- A robot vacuum looks ahead through this window in its sprung front bumper.
- Datum: the robot's upright axis and the floor.
- Opening: a slot with round ends, 64 x 20 mm, centred 47 mm above the floor. The bumper's wall there is 2 mm thick with an outer radius of 174.7 mm, drafted by 0.6°.
- Behind it, at the same height: three obstacle-sensor lenses of 7 mm at x 0 and ±13, and two dock receivers of 4.4 mm at x ±25. All work in infrared.
- Their faces lie up to 162 mm ahead of the axis, and the bumper can move 4 mm toward them.
- The robot, 4.2 kg, runs into furniture at 0.3 m/s. Nothing may catch on the outside.
- 200,000 a year.

Infrared has to pass and knocks must not crack it, which points to smoked polycarbonate, injection moulded.

The outer face follows the bumper's radius and draft, so it lies flush. The plug is 0.1 mm smaller all round than the opening. Behind the wall a flange 1.2 mm thick reaches 2 mm past the opening. A blow from outside pushes this flange away from the wall, so the glue on it must hold the window.

In front of the lenses the pane is thinned to an even 1.6 mm over 60.8 x 16.8 mm, which covers all five. The whole piece is at most 3.2 mm thick, so it stays clear of the sensors when the bumper is pushed in.

The part in FreeCAD (millimetres):

```python
"""Front window."""

import math
import FreeCAD as App
import Part
from FreeCAD import Vector

WALL = 2
DRAFT = 0.6  # degrees
BODY_R = 175
SKIRT_Z = 16
FRONT_WINDOW, FRONT_WINDOW_SIZE = (0, 47), (64, 20)


def oval(centre, long, wide):
    x, z = centre
    r = wide / 2
    h = long / 2 - r
    return Part.Face(Part.Wire([
        Part.makeLine(Vector(x - h, 0, z - r), Vector(x + h, 0, z - r)),
        Part.Arc(Vector(x + h, 0, z - r), Vector(x + h + r, 0, z), Vector(x + h, 0, z + r)).toShape(),
        Part.makeLine(Vector(x + h, 0, z + r), Vector(x - h, 0, z + r)),
        Part.Arc(Vector(x - h, 0, z + r), Vector(x - h - r, 0, z), Vector(x - h, 0, z - r)).toShape(),
    ]))


def prism(outline, y0, y1):
    return outline.translated(Vector(0, y0, 0)).extrude(Vector(0, y1 - y0, 0))


def lean(height, draft=DRAFT):
    """What a wall loses to its draft over this height."""
    return height * math.tan(math.radians(draft))


def skin_r(z):
    return BODY_R - lean(z - SKIRT_Z)


def band(outer, inner, top=70):
    """What lies between two depths under the skin."""
    outside, inside = [
        Part.makeCone(skin_r(20) - depth, skin_r(top) - depth, top - 20, Vector(0, 0, 20))
        for depth in (outer, inner)
    ]
    return outside.cut(inside)


def front_window(by):
    return oval(FRONT_WINDOW, FRONT_WINDOW_SIZE[0] + 2 * by, FRONT_WINDOW_SIZE[1] + 2 * by)


def pane(window):
    glass = prism(window(-0.1), 150, 180).common(band(0, WALL + 0.5))
    flange = prism(window(2), 150, 180).common(band(WALL, WALL + 1.2))
    recess = prism(window(-1.6), 150, 180).common(band(1.6, 5))
    return glass.fuse(flange).removeSplitter().cut(recess).removeSplitter()


def make_front_window():
    return pane(front_window)


result = make_front_window()
Part.show(result)
```
